Along the arms of a spraying drone runs a 10 mm hose, which has to be held below or behind the arm and still slide lengthwise when the arm folds. The holder hangs on an M4 screw that crosses the arm and already clamps a lug; the lug reaches 6.3 mm below the screw. In the tightest place the 20 mm screw passes 12 mm of lug and needs 5 mm for its lock nut. A snagged hose may tug with 50 N. There is downwash, sun and pesticide, and 3,000 holders are needed a year.

The screw decides the thickness: 20 - 12 - 5 leaves 3 mm, so the holder is a flat strap 3 mm thick and 9 mm wide, with an eye at its lower end. At 3,000 a year it is moulded, in glass-filled nylon, which keeps its stiffness under a nut better than a soft plastic.

The eye's centre hangs 22 mm below the screw. Its top then clears the lug by about 8 mm. The bore is 10.4 mm, so the hose slides, and the eye is 14 mm long so that it guides the hose without kinking it. Its outside tapers toward both ends.

In a straight pull the weakest section is beside the 4.4 mm screw hole: 4.6 x 3 mm, or 3.6 MPa at 50 N. A sideways tug bends the strap below the nut: 50 N x 18.5 mm on 13.5 mm³ is 69 MPa, which this nylon should bear for a snag. A slide along the hose forms the eye, and the screw hole lies in the direction of draw.

The part in build123d (millimetres):

```python
"""Hose hanger."""

from functools import cache
from build123d import *

HOSE_D = 10
HANGER_DROP = 22
HANGER_T = 3
UP = (Align.CENTER, Align.CENTER, Align.MIN)
CUT = Mode.SUBTRACT


def outline(corners, plane=Plane.XY):
    """A face through corners (x, y) or (x, y, radius)."""
    with BuildSketch(plane, mode=Mode.PRIVATE) as sketch:
        Polygon(*[c[:2] for c in corners])
        if sketch.face().normal_at().Z < 0:
            add(-sketch.face(), mode=Mode.REPLACE)
        for x, y, *radius in corners:
            if radius and radius[0]:
                fillet(sketch.vertices().sort_by_distance((x, y, 0))[0], radius[0])
    return sketch.sketch


def spin(profile, mode=Mode.ADD, at=Location()):
    """Revolves a profile of (radius, z) about z."""
    revolve(at * outline(profile, Plane.XZ), Axis(at), mode=mode)


def rod(start, end, d, end_d=None, mode=Mode.ADD):
    """A cylinder or cone between two points."""
    way = Vector(end) - Vector(start)
    with Locations(Plane(start, z_dir=way)):
        if end_d is None:
            Cylinder(d / 2, way.length, align=UP, mode=mode)
        else:
            Cone(d / 2, end_d / 2, way.length, align=UP, mode=mode)


@cache
def make_hose_hanger():
    """The screw passes along y at the origin, and the hose along x below it."""
    with BuildPart() as hanger:
        extrude(outline([(-4.5, 4.5, 4), (4.5, 4.5, 4), (4.5, 6 - HANGER_DROP), (-4.5, 6 - HANGER_DROP)], Plane.XZ), HANGER_T / 2, both=True)
        r = HOSE_D / 2 + 0.2
        spin([(r, -7), (r + 1, -7), (r + 2.8, -5.5), (r + 2.8, 5.5), (r + 1, 7), (r, 7)], at=Pos(0, 0, -HANGER_DROP) * Rot(0, 90, 0))
        rod((0, -3, 0), (0, 3, 0), 4.4, mode=CUT)
    return hanger.part


result = make_hose_hanger()
```
